Design the swinging gear case of a robot's left drive wheel; a separate cover closes it.

Datum: pivot axis at the motor's mounting face; x rearward, y up, z outboard, mm.
- Motor: 24.4 across, 31 long, inboard on the pivot; M2.5 screws at y = ±8.5.
- Gears: 2 mm pins at x = 15 and 33.6, axle at 56; tip radii 12.3, 15.4, 18.1; they reach z = 13.2.
- Axle: 5 mm, in a bush 9 across, z = -3 to 2.
- Wheel: 68 across, z = -19.5 to -1.5, hollow toward you, 56 inside.
- Pivot bearing: 29.05 hole, z = -24.9 to -22.5.
- Spring: hooks on at (4.6, 26), z = 12; pulls 12 N rearward.
- The arm drops 27 degrees to a stop at x = 13, y above 18, z = -3.5 to -1.1. It first presses a lever at x = 11.5, y = 21 to 24, z = -18 to -7.
- Under the wheel's load the raised arm bears on a rib above it: underside at y = 21.3, x = 30 to 86, z = 4.1 to 6.5.

The wheel carries 16 N. Yearly: 60,000.

Gear centres, motor seat and pivot must keep their places to each other, so one ABS moulding holds them all.

The motor already lies on the pivot axis. Its sleeve therefore becomes the pivot: 30 mm long, tapering from 29.2 mm, and about 28.7 where it turns in the 29.05 hole. No separate shaft is needed on this side.

The case is an open tray 13.4 deep with 2 mm walls, drawn tight round the gears. It leaves 1.1 mm past the largest gear. Above the axle, its top rests against the rib. Three ears take the cover's screws.

With 16 N on the wheel, 10 mm inboard of the bush, and the cover's bush 12 mm further out, the inner bush carries about 29 N. A boss 12.8 across and 4.4 high surrounds it, and ends inside the hollow wheel.

A fin stands on the sleeve, 27 mm from the pivot at its tip. As the arm drops, the same fin presses the lever and then meets the stop. The spring hooks into a tab 3 mm thick.

The part in CadQuery (millimetres):

```python
"""Left wheel arm."""

import math
import cadquery as cq

WALL = 2
DRAFT = 1
DEEP = 0.6  # draft of tall walls
ROOT = 1
OUT = 230  # reaches past the whole part
SMALL_BOSS = 4.8
SMALL_PILOT = 1.7
TIGHT, PIN_TIGHT = 0.06, 0.03  # interference of a press fit in plastic, and that of a thin pin
PIN = 2
THRUST = 4
LAND = 2.8  # the straight part of a press seat; the rest is drafted, and leads the part in
ARM_X = 125.5  # from the robot's middle to the motor's seat, which is z = 0 here; WELL_X, the pivot bearing, is measured from there too
WHEEL_STAGES = [(0.5, 12, 48), (0.6, 12, 50), (0.8, 12, 44)]  # module, pinion, wheel
CASE_DEPTH, PIN_FLOOR = 13.4, 0.4
ARM_EARS = [(18, 18.6), (18, -18.6), (78.6, 0)]
SPRING_EYE = (4.6, 26)
FIN_R = 27
WELL_X = (100.6, 103)
MOTOR_SCREW = 8.5


def shaft_places(stages):
    """Distance of each shaft of a gear train from its motor."""
    return [sum(m * (a + b) / 2 for m, a, b in stages[:k]) for k in range(len(stages) + 1)]


def polar(radius, angle, about=(0, 0)):
    return about[0] + radius * math.cos(math.radians(angle)), about[1] + radius * math.sin(math.radians(angle))


def lean(height, angle=DEEP):
    return height * math.tan(math.radians(angle))


WHEEL_SHAFTS = shaft_places(WHEEL_STAGES)
ARM = WHEEL_SHAFTS[-1]
SIDES = (1, -1)  # above and below the line of the shafts


def level(z):
    return cq.Workplane("XY", origin=(0, 0, z))


def blended(body, radius=ROOT):
    """Rounds the edges at which the body fills three quarters of the room."""
    solid = body.solids().val()

    def inside_corner(edge):
        around = cq.Plane(edge.positionAt(0.5), normal=edge.tangentAt(0.5))
        return sum(solid.isInside(around.toWorldCoords(polar(0.1, a))) for a in range(20, 360, 45)) > 4

    return body.edges().filter(inside_corner).fillet(radius)


def rooted(boss, radius=ROOT):
    """A round boss that hangs from z = 0, with its root rounded onto the floor there."""
    floor = level(0).circle(OUT).extrude(2 * WALL)
    return floor.union(boss).edges(cq.selectors.RadiusNthSelector(1)).fillet(radius).cut(floor)


def arm_outline(z, grow=0):
    """The outline drawn tight round the motor's end and the axle's end."""
    r0, r1 = 15.2 + grow, 21.4 + grow
    angle = math.degrees(math.acos((r0 - r1) / ARM))
    (x0, y0), (x1, y1) = polar(r0, angle), polar(r1, angle, (ARM, 0))
    return (
        level(z)
        .moveTo(x0, -y0)
        .lineTo(x1, -y1)
        .threePointArc((ARM + r1, 0), (x1, y1))
        .lineTo(x0, y0)
        .threePointArc((-r0, 0), (x0, -y0))
        .close()
    )


def gear_tray(ears, shafts):
    """An open gear case, with ears for its cover's screws and holes for the gear pins."""
    bosses = level(CASE_DEPTH).pushPoints(ears).circle(SMALL_BOSS / 2).extrude(-CASE_DEPTH, taper=DRAFT)
    case = blended(arm_outline(CASE_DEPTH).extrude(-CASE_DEPTH, taper=DRAFT).union(bosses))
    room = arm_outline(CASE_DEPTH, -WALL).extrude(WALL - CASE_DEPTH, taper=DRAFT).faces("<Z").edges().fillet(ROOT)
    pilots = level(CASE_DEPTH).pushPoints(ears).circle(SMALL_PILOT / 2).extrude(-9, taper=DEEP)
    pins = level(PIN_FLOOR).pushPoints([(x, 0) for x in shafts]).circle((PIN - PIN_TIGHT) / 2).extrude(WALL - PIN_FLOOR)
    return case.cut(room).cut(pilots).cut(pins)


def fin(d, end):
    """The fin down to end, with its foot rounded into a wall of diameter d."""
    top, middle, length = level(CASE_DEPTH), (13.4 + FIN_R) / 2, FIN_R - 13.4
    blade = top.moveTo(0, middle).rect(2.6, length).extrude(end - CASE_DEPTH, taper=DEEP)
    strip = top.moveTo(0, middle).rect(6, length).extrude(end - CASE_DEPTH, taper=DEEP)
    foot = top.circle(d / 2).extrude(end - CASE_DEPTH, taper=DEEP).intersect(strip)
    return blended(blade.union(foot))


def make_left_wheel_arm():
    first, axle = (WHEEL_SHAFTS[1], 0), (ARM, 0)
    arm = gear_tray(ARM_EARS, WHEEL_SHAFTS[1:-1])
    # holds the first gear's gate mark off the floor
    arm = arm.union(level(WALL).pushPoints([first]).circle(THRUST / 2).circle((PIN - PIN_TIGHT) / 2).extrude(0.8))

    # The motor's sleeve is the arm's pivot; its fin works the drop switch and meets the stop
    sleeve = rooted(level(0).circle(29.2 / 2).extrude(-30, taper=DEEP))
    arm = arm.union(sleeve.intersect(arm_outline(0, -0.3).extrude(-30)))
    for d, end in ((29.4, WELL_X[1] + 0.1 - ARM_X), (30.2, 0)):  # its foot is rounded into the sleeve, and into the case
        arm = arm.union(fin(d, end))
    arm = arm.cut(level(-30).circle(25 / 2 + lean(30)).extrude(30, taper=DEEP).faces(">Z").edges().fillet(ROOT))
    spring_tab = (
        level(CASE_DEPTH - 3)
        .polyline([(0, 14), (9, 15), (8.6, 29.6), (0, 29.6)])
        .close()
        .extrude(3)
        .edges("|Z")
        .fillet(0.8)
    )
    arm = arm.union(spring_tab)
    arm = arm.cut(level(0).pushPoints([SPRING_EYE]).circle(2.6 / 2).extrude(CASE_DEPTH))
    arm = arm.cut(level(0).circle(6.5 / 2).extrude(WALL))
    arm = arm.cut(level(0).pushPoints([(0, s * MOTOR_SCREW) for s in SIDES]).circle(2.8 / 2).extrude(WALL))

    # Seat of the inner bush
    arm = arm.union(rooted(level(0).pushPoints([axle]).circle(12.8 / 2).extrude(-4.4, taper=DRAFT)))
    arm = arm.cut(level(-3).pushPoints([axle]).circle((9 - TIGHT) / 2).extrude(LAND))
    arm = arm.cut(level(LAND - 3).pushPoints([axle]).circle((9 - TIGHT) / 2).extrude(WALL + 3 - LAND, taper=-DRAFT))
    return arm.cut(level(-4.4).pushPoints([axle]).circle(5.6 / 2).extrude(1.4))


result = make_left_wheel_arm()
```
